Design the removable rear half of a serving robot's skirt. A technician takes it off to change the batteries, and opens a hatch in it for smaller jobs. Heights are from the floor; y = 0 is the seam with the front half.

- It runs from the chassis at 24 to the waist at 944. It matches the front half at the seam: 584 mm wide at height 70, 208 mm at the waist.
- Clips on the front half reach behind the seam, with M3 threads 11 mm past it, at 230 and 560 on each flank.
- A post on the column offers an M4 thread on the centreline at 924.
- Four blocks, bonded inside its hem, take M6 screws from below through the chassis.
- The hatch is a flat 3 mm plate, 216 x 252 mm, centred at about 365, with M4 screws on 198 x 234 mm. They thread into two 6 mm aluminium strips, bonded behind the wall.
- A breaker (M12 neck) and a charge socket (M16) sit side by side above it, 90 mm apart.
- Guests see it; screws on the flanks must be flush.
- 300 a year.

The flat hatch and the two panel parts need a flat wall, but the skirt curves both ways. So I form a pocket into it: a flat of 230 × 320 mm with 16 mm corners, 16 mm deep at its middle. Near the top the skirt curves in past the flat's corners, so the flat narrows there to about 200 mm; the hatch and both panel parts still lie wholly on it. The pocket's sides rise from the flat at only 30 degrees, so the sheet stretches gently and leaves the tool.

The shell is ABS, vacuum-formed to a mean 3 mm and painted, which needs only a one-sided tool at 300 a year. It leans in by 2 degrees from the seam for release.

The hatch's opening is routed to 180 × 212 mm, seen from straight behind. On the tilted flat that leaves the hatch a lap of about 18 mm all round, with room for its 4.5 mm screw holes. Above it are holes of 12.2 mm for the breaker and 16.2 mm for the socket.

Four countersunk holes on the flanks sink the M3 heads by 0.2 mm. One plain 4.5 mm hole at the waist takes the post's screw. All are drilled in a jig, so that any back fits.

CAD program (CadQuery, mm):

```python
"""Skirt back."""

import math
import cadquery as cq

WALL = 3
DRAFT = 2  # each half leans in from its seam
PAST = 1  # trimmed off each half at its seam
GLUE_GAP = 0.08  # each trimmed edge stands back so far, to clear what it meets
HEM_Z = 24
WAIST_Z = 944
SKIRT = [(0, 274, 258, 3.1), (HEM_Z, 285, 269, 3.1), (42, 291, 274, 3.1), (70, 292, 275, 3.1), (160, 277, 266, 3), (300, 247, 243, 2.9), (450, 215, 215, 2.85),
         (600, 182, 182, 2.7), (740, 149, 145, 2.6), (820, 126, 117, 2.5), (885, 109, 93, 2.4), (920, 104, 86, 2.4), (930, 104, 86, 2.4), (WAIST_Z, 104, 86, 2.4), (960, 104, 86, 2.4)]
POCKET_Z, POCKET, POCKET_DEPTH = 395, (230, 320), 16  # the flat for hatch, breaker and charge socket
HATCH = (216, 252)
HATCH_DROP = 26
HATCH_LAP = 18
HATCH_SCREWS = (198, 234)
BREAKER_AT, CHARGE_AT, BREAKER_HOLE, CHARGE_HOLE = (45, 130), (-45, 130), 12.2, 16.2
CLIP_SCREW = 11
SKIRT_CLIP_Z = (230, 560)
COVER_POST_Z = (924, 962, 1045)
COUNTERSINK = 7.2
SCREW_SINK = 0.2
CLEAR = {2.5: 2.7, 3: 3.4, 4: 4.5, 5: 5.5, 6: 6.6, 8: 9}
BOTH = (1, -1)


def smooth(rows, between):
    """More rows, on curves that pass through the given ones and never overshoot them."""
    steps = [math.dist(a, b) for a, b in zip(rows, rows[1:])]
    rates = [[(v - u) / h for u, v in zip(a, b)] for a, b, h in zip(rows, rows[1:], steps)]
    slopes = [rates[0], *([2 * p * q / (p + q) if p * q > 0 else 0 for p, q in zip(a, b)] for a, b in zip(rates, rates[1:])), rates[-1]]
    out = []
    for k, h in enumerate(steps):
        count = math.ceil(h / between)
        for t in (i / count for i in range(count)):
            out.append([(1 + 2 * t) * (1 - t) ** 2 * a + t * (1 - t) ** 2 * h * p + t * t * (3 - 2 * t) * b + t * t * (t - 1) * h * q
                        for a, b, p, q in zip(rows[k], rows[k + 1], slopes[k], slopes[k + 1])])
    return out + [list(rows[-1])]


def arch(half, high, n, count):
    """Evenly spaced points (across, up) on half a superellipse whose sides lean in by the draft."""
    lean = min(math.tan(math.radians(DRAFT)) * high, half / 4)
    turns = [math.pi * k / 400 for k in range(401)]
    rise = [abs(round(math.sin(t), 12)) ** (2 / n) for t in turns]
    fine = [cq.Vector((half - lean * r) * math.copysign(abs(math.cos(t)) ** (2 / n), math.cos(t)), high * r, 0) for t, r in zip(turns, rise)]
    run = [0]
    for a, b in zip(fine, fine[1:]):
        run.append(run[-1] + (b - a).Length)
    spots = [(sum(v <= s for v in run) - 1, s) for s in (run[-1] * k / count for k in range(1, count))]
    return [fine[0], *(fine[i] + (fine[i + 1] - fine[i]) * ((s - run[i]) / (run[i + 1] - run[i])) for i, s in spots), fine[-1]]


def skin(heights, arches, inset):
    """Half a body, lofted through arches that stand at their heights. inset moves its skin inward."""
    net = [[p + cq.Vector(0, -PAST, z) for p in points] for z, points in zip(heights, arches)]
    rows, columns, sections = len(net) - 1, len(net[0]) - 1, []
    for i, height in enumerate(heights):
        points = []
        for j, p in enumerate(net[i]):
            along = sum(((net[k + 1][j] - net[k][j]).normalized() for k in (i - 1, i) if 0 <= k < rows), cq.Vector(0, 0, 0))
            around = sum(((net[i][k + 1] - net[i][k]).normalized() for k in (j - 1, j) if 0 <= k < columns), cq.Vector(0, 0, 0))
            points.append(p - around.cross(along).normalized() * inset)
        if i in (0, rows):
            level = max((p.z for p in points), key=lambda z: abs(z - height))
            points = [cq.Vector(p.x, p.y, level) for p in points]
        points[0], points[-1] = (cq.Vector(p.x, -PAST, p.z) for p in (points[0], points[-1]))
        curve = cq.Edge.makeSpline(points, parameters=[float(k) for k in range(columns + 1)])
        sections.append(cq.Wire.assembleEdges([curve, cq.Edge.makeLine(points[-1], points[0])]))
    return cq.Workplane(obj=cq.Solid.makeLoft(sections))


def facing(origin, way):
    """An upright plane that looks along way."""
    return cq.Plane(origin, cq.Vector(0, 0, 1).cross(way), way)


def skirt_spot(z, side, flank=False):
    """The plane that touches the skirt at height z, in the middle of its front or back, or of a flank."""
    rows, column, way = smooth(SKIRT, 4), 1 if flank else 2, cq.Vector(side, 0, 0) if flank else cq.Vector(0, side, 0)
    k = sum(r[0] <= z for r in rows)
    low, high = rows[k - 1], rows[k]
    slope = (high[column] - low[column]) / (high[0] - low[0])
    return facing(way * (low[column] + slope * (z - low[0])) + cq.Vector(0, 0, z), way - cq.Vector(0, 0, slope))


def flank(y):
    """How far the skirt has leant in, y from its seam."""
    return (abs(y) + PAST) * math.tan(math.radians(DRAFT))


BACK = skirt_spot(POCKET_Z, 1)
POCKET_FACE = facing(BACK.origin - BACK.zDir * POCKET_DEPTH, BACK.zDir)
HATCH_FACE = facing(POCKET_FACE.toWorldCoords((0, -HATCH_DROP)), POCKET_FACE.zDir)
SKIRT_SEATS = [facing(spot.origin + cq.Vector(0, CLIP_SCREW, 0) - spot.zDir * flank(CLIP_SCREW), spot.zDir)
               for spot in (skirt_spot(z, side, True) for z in SKIRT_CLIP_Z for side in BOTH)]
POST_SEAT = facing(cq.Vector(0, SKIRT[-1][2], COVER_POST_Z[0]), cq.Vector(0, 1, 0))


def rounded(width, height, corner):
    return cq.Sketch().rect(width, height).vertices().fillet(corner)


def pocket(size, corner, draft, depth, inset):
    """What is cut away over the flat, with sides that spread outward; inset moves all its faces into the body."""
    more = inset * (1 / math.cos(math.radians(draft)) - math.tan(math.radians(draft)))
    spread = more + depth * math.tan(math.radians(draft))
    floor, mouth = (rounded(size[0] + 2 * m, size[1] + 2 * m, corner + m) for m in (more, spread))
    return (
        cq.Workplane(POCKET_FACE)
        .workplane(offset=-inset)
        .placeSketch(floor, mouth.moved(cq.Location(cq.Vector(0, 0, depth))))
        .loft()
    )


def skirt_body(inset=0):
    rows = smooth(SKIRT, 45)
    return skin([r[0] for r in rows], [arch(a, b + PAST, n, 20) for _, a, b, n in rows], inset)


def skirt_back_body(inset=0):
    return skirt_body(inset).cut(pocket(POCKET, 16, 60, 30, inset))


def trim(half_width, bottom, top):
    """What is kept of a back half."""
    gap = GLUE_GAP
    return cq.Workplane(origin=(0, gap, bottom + gap)).box(
        2 * (half_width - gap), 400 - 2 * gap, top - bottom - 2 * gap, centered=(True, False, False)
    )


def countersunk():
    """The hole for a cover screw, from z = 0 down."""
    r, hole = COUNTERSINK / 2, CLEAR[3] / 2
    return (
        cq.Workplane("XZ")
        .polyline([(0, 1), (0, -5), (hole, -5), (hole, hole - r), (r - SCREW_SINK, -SCREW_SINK), (r - SCREW_SINK, 1)])
        .close()
        .revolve(360, (0, 0, 0), (0, 1, 0))
    )


def hatch_window():
    """The opening behind the hatch, seen from the back."""
    return (
        cq.Workplane(facing(HATCH_FACE.origin, cq.Vector(0, 1, 0)))
        .placeSketch(rounded(HATCH[0] - 2 * HATCH_LAP, HATCH[1] - 2 * HATCH_LAP - 4, 12))
        .extrude(40, both=True)
    )


skirt = (
    skirt_back_body()
    .intersect(trim(400, HEM_Z, WAIST_Z))
    .cut(skirt_back_body(WALL))
    .cut(hatch_window())
    .cut(cq.Workplane(HATCH_FACE).rarray(*HATCH_SCREWS, 2, 2).circle(CLEAR[4] / 2).extrude(6, both=True))
)
for spot, d in ((BREAKER_AT, BREAKER_HOLE), (CHARGE_AT, CHARGE_HOLE)):
    skirt = skirt.cut(cq.Workplane(POCKET_FACE).pushPoints([spot]).circle(d / 2).extrude(6, both=True))
for seat in SKIRT_SEATS:
    skirt = skirt.cut(countersunk().val().moved(seat.location))
skirt = skirt.cut(cq.Workplane(POST_SEAT).circle(CLEAR[4] / 2).extrude(6, both=True))

result = skirt
```
